A gear case in a toy dog's shin is closed by this half. Taking the wheel axle as the origin and the joint with the lower half as z 0, a 3 mm axle passes through, a 2 mm pin at (2.6, −12.3) ends at z 7.4, and a motor, 20.1 mm round with flats 15.1 mm apart and 25 mm long, lies with its axis on y −21.8, z 0 and its front at x 14.1, its worm pointing to −x. The worm is 6 mm across up to 14.8 mm from the motor's front, and has a 3 mm tip up to 17.3 mm; the motor has a 6.1 mm boss at each end and, at the rear, two tags 6.6 mm to each side of its axis. On the axle stand a 9 mm washer and a stem up to z 7.4; the pin's gear is 15 mm across and reaches z 2.4. The lower half has screw holes at (16.5, −7.6) and (−10.4, −8.6). The shin allows z 9.25, with a 6.8 mm hole round the axle, and narrows beside the motor's rear end. The axle presses with up to 97 N; 200,000 a year.

With the motor's axis on the joint, each half is a cradle that draws straight off its tool. I choose PA6 because the axle can then run in the lid itself, with no bush.

The axle bearing is a boss that fits the shin's 6.8 mm hole and reaches z 11, so it also locates the drive in the leg. Its bore is 3.15 mm and about 3.3 mm long above the washer's pocket. The pressure is 97 / (3 × 3.3) = 9.8 MPa at worst, which nylon stands.

Walls are 1.5 mm. The motor's flats sit in a trough 7.65 mm deep, which stops the motor turning. The washer and stem get a pocket of the same depth and 5 mm radius, and the pin's gear one of 2.7 mm. The pin ends in a blind hole of 2.04 mm. Two lugs, 2 mm thick, take the screws. Where the shin narrows, the corner over the motor's rear end is left open.

The model, in CadQuery:

```python
"""Drive lid."""

import math
import cadquery as cq

DRAFT = 0.6
SMALL = (2.2, 6.5, 4.2, 1.8, 1.75, 2.5, 4.4, 4.8)
AXLE_D = 3
MOTOR_D = 20.1
MOTOR_FLATS = 15.1
MOTOR_L = 25
MOTOR_BOSS = 6.1
WORM_M, WORM_D, WORM_TEETH, WORM_Z, MOTOR_BACK = 0.5, 5, 28, (2, 14.8, 17.3), 11.5  # the worm's root, end of thread and tip, from the motor's front
SPUR_M = 0.6
PINION = 10
WHEEL = 32
WORM_GAP = (WORM_D + WORM_M * WORM_TEETH) / 2
SPUR_GAP = SPUR_M * (PINION + WHEEL) / 2
PIN_D, CASE_WALL, LUG_D, LUG_T = 2, 1.5, 5.8, 2
DRIVE_PIN, DRIVE_PIN_Z = (SPUR_GAP * math.sin(math.radians(12)), -SPUR_GAP * math.cos(math.radians(12))), 7.4  # the wheel drive, from its axle
DRIVE_LUGS = [(16.5, -7.6), (-10.4, -8.6)]
DRIVE_BOSS = (6.6, 11)
DRIVE_POCKETS = [((0, 0), 10.6, 0), ((0, 0), 5, 7.65), (DRIVE_PIN, 8.1, 2.7)]

# the motor's front, on its axis
X, Y = DRIVE_PIN[0] + MOTOR_BACK, DRIVE_PIN[1] - WORM_GAP


def peg(at, height, d):
    """A round feature up from z = 0: d across at the bottom, and narrower toward the top."""
    top = d / 2 - height * math.tan(math.radians(DRAFT))
    return cq.Workplane(obj=cq.Solid.makeCone(d / 2, top, height, cq.Vector(*at, 0)))


def rod(x0, x1, d):
    """A cylinder on the motor's axis."""
    return cq.Workplane("YZ", origin=(x0, Y, 0)).circle(d / 2).extrude(x1 - x0)


def pad(xs, ys, height, radius=0):
    """A rib or pocket up from z = 0: xs by ys at the bottom, with draft toward the top."""
    outline = cq.Sketch().rect(xs[1] - xs[0], ys[1] - ys[0])
    if radius:
        outline = outline.vertices().fillet(radius)
    return (
        cq.Workplane("XY", origin=(sum(xs) / 2, sum(ys) / 2, 0))
        .placeSketch(outline)
        .extrude(height, taper=DRAFT)
    )


def case_body(grow):
    """The room in the lid, or with grow its outside. A pocket: place, radius, depth."""
    r, deep = MOTOR_D / 2 + 0.1 + grow, MOTOR_FLATS / 2 + 0.1 + grow
    body = pad((X - 0.15 - grow, X + MOTOR_L + 0.2 + grow), (Y - r - 1, Y + r + 1), deep).intersect(rod(X - 5, X + 35, 2 * r))
    worm = pad(
        (X - WORM_Z[1] - 0.2 - grow, X - CASE_WALL - 0.15 + 2 * grow),
        (Y - 3.3 - grow, Y + 3.3 + grow),
        3.5 + grow,
        0.3 + grow,
    )
    body = body.union(worm)
    for at, radius, depth in DRIVE_POCKETS:
        if depth + grow:
            body = body.union(peg(at, depth + grow, 2 * (radius + grow)))
    return body


# the outside, with its bosses and lugs
result = (
    case_body(CASE_WALL)
    .union(peg((0, 0), DRIVE_BOSS[1], DRIVE_BOSS[0] + 0.2))
    .union(peg(DRIVE_PIN, DRIVE_PIN_Z + 1.1, 5))
)
for at in DRIVE_LUGS:
    result = result.union(peg(at, LUG_T, LUG_D))

result = result.cut(case_body(0))

# For the motor's bosses and tags, and the worm's tip.
rear = X + MOTOR_L + CASE_WALL + 0.25
tags = (
    cq.Workplane("XY", origin=((X + 20 + rear) / 2, Y, 0))
    .pushPoints([(0, 6.65), (0, -6.65)])
    .box(rear - X - 20, 2.5, 2.8)
)
result = (
    result.cut(rod(X - 2, X + 1, MOTOR_BOSS + 0.1))
    .cut(rod(X + 20, rear, MOTOR_BOSS + 0.2))
    .cut(rod(X - WORM_Z[1] - 2, X - 10, 3.2))
    .cut(rod(X - WORM_Z[2] - 0.3, X - WORM_Z[1] - 1, 3.2))
    .cut(tags)
)

for at in DRIVE_LUGS:
    result = result.cut(peg(at, 7, SMALL[5]))

# The corner over the motor's end cap is left open, where the shin narrows.
length, width, height = 12.5, 12.8, 14.1
flare = 2 * height * math.tan(math.radians(DRAFT))
corner = (
    cq.Workplane("XY", origin=(X + MOTOR_L + 1.75, Y + 11.6, -0.1))
    .rect(length, width)
    .workplane(offset=height)
    .rect(length + flare, width + flare)
    .loft()
)
result = result.cut(corner)

# the axle and the pin
axle = cq.Workplane("XY").circle((AXLE_D + 0.15) / 2).extrude(20, both=True)
pin = cq.Workplane("XY").center(*DRIVE_PIN).circle((PIN_D + 0.04) / 2).extrude(DRIVE_PIN_Z + 0.05)
result = result.cut(axle).cut(pin)
```
